Round recesses at the elbows, shoulders and forearms of a service robot, some with wiring behind them, each need a lid that the workshop can take off and refit many times.

Seat, measured from the cover's outer face: a round recess 34.4 mm across, and 1.5 mm deep at the forearms. At the shoulders and elbows the recess lies in a raised rim, 1 mm wide, and is only 0.7 mm deep from the rim's top; its floor has a 29 mm opening, into which two ears reach for the screws. Two screws of 2 mm size hold the lid, 21 mm apart, symmetrical about the centre.

The lid is in plain view and within visitors' reach: nothing may stand out or catch a sleeve. It carries no load beyond a push with a finger, indoors. One lid must fit all six seats of a robot; that makes 600 a year.

The lid is a flat disc, 34 mm across and 1.5 mm thick, with a gap of 0.2 mm all round for paint and print tolerance. At the forearms it lies flush in its recess. At the shoulders and elbows a recess of 0.7 mm leaves it 0.8 mm out of the rim, where its edge can catch a sleeve. So the designer of those covers is asked to raise their rims by 0.8 mm, which makes the recess 1.5 mm deep and the lid flush there too, and to slope them on the outside down to the cover. A lid of 0.7 mm couldn't take the screws' heads, and the recess can't be sunk instead, as the guide that holds the wiring ends only 0.8 mm behind the lid. A 0.3 mm chamfer on the outer edge keeps the paint from chipping there.

Nothing may stand out, so the two 2 mm screws are countersunk. Their heads take about 1.1 mm of the thickness and leave 0.4 mm under the cone, enough for a lid without load, though an overtightened screw could pull through.

It is printed in PA12 powder and painted. Such small discs fill gaps between larger parts in the same build, so even 600 a year don't call for a mould. The disc is symmetrical about its screws and fits either way round.

CAD program (build123d, mm):

```python
"""Joint cap."""

import math
from collections import namedtuple
from build123d import *

PITCH = {2: 0.4, 2.5: 0.45, 3: 0.5, 4: 0.7, 5: 0.8, 6: 1, 8: 0.5}  # M8 is a fine thread
CLEAR = {2: 2.4, 2.5: 2.9, 3: 3.4, 4: 4.5, 5: 5.5, 6: 6.6}
LEAD = 0.3
CAP_D = 34
CAP_T = 1.5
CAP_PITCH = 21
CUT = Mode.SUBTRACT


def both(spots):
    return [(side * x, y) for x, y in spots for side in (1, -1)]


def outline(points, radius=0, plane=Plane.XY):
    with BuildSketch(plane) as sketch:
        with BuildLine():
            Polyline(*points, close=True)
        make_face()
        if radius:
            fillet(sketch.vertices(), radius)
    return sketch.sketch


def rod(start, way, d, length):
    return Solid.make_cylinder(d / 2, length, Plane(Vector(start), z_dir=way))


def turned(profile):
    """A turned part from its half section (radius, z); a third number is the corner's chamfer."""
    with BuildPart() as part:
        revolve(outline(chamfered(profile), plane=Plane.XZ), Axis.Z)
    return part.part


def chamfered(profile):
    points = []
    for before, (r, z, *size), after in zip(profile[-1:] + profile[:-1], profile, profile[1:] + profile[:1]):
        for other in (before, after) if size else ():
            length = math.dist((r, z), other[:2])
            points.append((r + (other[0] - r) * size[0] / length, z + (other[1] - z) * size[0] / length))
        points += [] if size else [(r, z)]
    return points


Bore = namedtuple("Bore", "at way d depth kind", defaults=("drill",))  # kind: drill, ream, blind ream, tap, blind tap, sunk (for a countersunk head), flat (a counterbore)


def bores(spots, z, d, depth, kind="drill", place=Location()):
    """Holes that start on z and run along +z (along -z if depth is negative), in the frame of place."""
    way = Plane(place).z_dir * math.copysign(1, depth)
    return [Bore((place * Pos(x, y, z)).position, way, d, abs(depth), kind) for x, y in spots]


def drills(holes):
    """The material that the holes take away. Threads are plain, at their major diameter."""
    tools = []
    for at, way, d, depth, kind in holes:
        tools.append(rod(at, way, CLEAR[d] if kind == "sunk" else d, depth))
        if kind == "blind tap":
            tools.append(rod(at + way * depth, way, d - PITCH[d], 3 * PITCH[d]))
        if kind == "blind ream":
            tools.append(rod(at + way * depth, way, d - 0.23, 0.8))
        if kind == "sunk":
            tools += [Solid.make_cone(1.13 * d, CLEAR[d] / 2, 1.13 * d - CLEAR[d] / 2, Plane(at, z_dir=way)), rod(at, -way, 2.26 * d, 1.5)]
    return tools


with BuildPart() as cap:
    add(turned([(0, -CAP_T), (CAP_D / 2, -CAP_T), (CAP_D / 2, 0, LEAD), (0, 0)]))
    add(drills(bores(both([(CAP_PITCH / 2, 0)]), 0, 2, -CAP_T, "sunk")), mode=CUT)

result = cap.part
```
